A rotor that spins wafers consists of a front ring and a rear plate, tied together by bars. This is the single bar at the bottom, under the cassette.

- The ring is 8 mm thick, the plate 6 mm, with 148 mm between them. The bar passes through both and ends flush with their outer faces.
- Its centre is 108 mm below the rotor's axis. The cassette's opening in the ring ends 102 mm below the axis and must not be cut into.
- Ring and plate are 316L, and the joint is permanent, with no crevices.
- Speed is 2,800 rpm. The cassette does not rest on this bar, so its load is its own centrifugal force.
- Deionized water, hot nitrogen, dilute peroxide; polished.
- One per rotor, 200 a year.

Only 6 mm separates the bar's centre from the cassette's opening, so a 12 mm bar would leave nothing of the ring between them. An 8 mm bar leaves 2 mm.

Strength has to be checked at speed. The bar weighs 0.40 g per mm, and at 108 mm radius and 2,800 rpm it pulls outward with 3.7 N per mm. Held at both ends over 148 mm, it bends with 3.7 × 148² / 12 = 6,800 N mm, or 135 MPa. The yield strength of 316L is about 200 MPa, so it holds, but with no great reserve; a thinner bar would be worse.

I use bright 316L bar, which welds to ring and plate and polishes with them. It is faced to 162 mm, the full length through both. A 1 mm chamfer at each end makes room for the weld, which closes the gap round the bar at the outer faces. That alone would leave the gap open at the inner faces, as a crevice 7 mm deep in the ring and 5 mm in the plate. So the bar must also be welded all round where it meets the inner faces, with a 1 mm fillet, which stays 1 mm clear of the cassette's opening.

CAD program (build123d, mm):

```python
"""Keel rod."""

from build123d import *

RING_D0 = 54
PLATE_D0 = 210
PLATE_T = 6
KEEL_D = 8
ON = (Align.CENTER, Align.CENTER, Align.MIN)


def disc(d, z0, z1, at=(0, 0), mode=Mode.ADD):
    with Locations((*at, z0)):
        Cylinder(d / 2, z1 - z0, align=ON, mode=mode)


def rims(part, d, *zs):
    """The circular edges of that diameter at those heights."""
    return [e for e in part.edges().filter_by(GeomType.CIRCLE) if abs(e.radius - d / 2) < 1e-3 and any(abs(e.arc_center.Z - z) < 1e-3 for z in zs)]


CAGE_L = PLATE_D0 + PLATE_T - RING_D0


def cage_rod(d, length=CAGE_L):
    with BuildPart() as p:
        disc(d, 0, length)
        chamfer(rims(p, d, 0, length), 1)
    return p.part


with BuildPart() as p:
    add(cage_rod(KEEL_D))

result = p.part
```
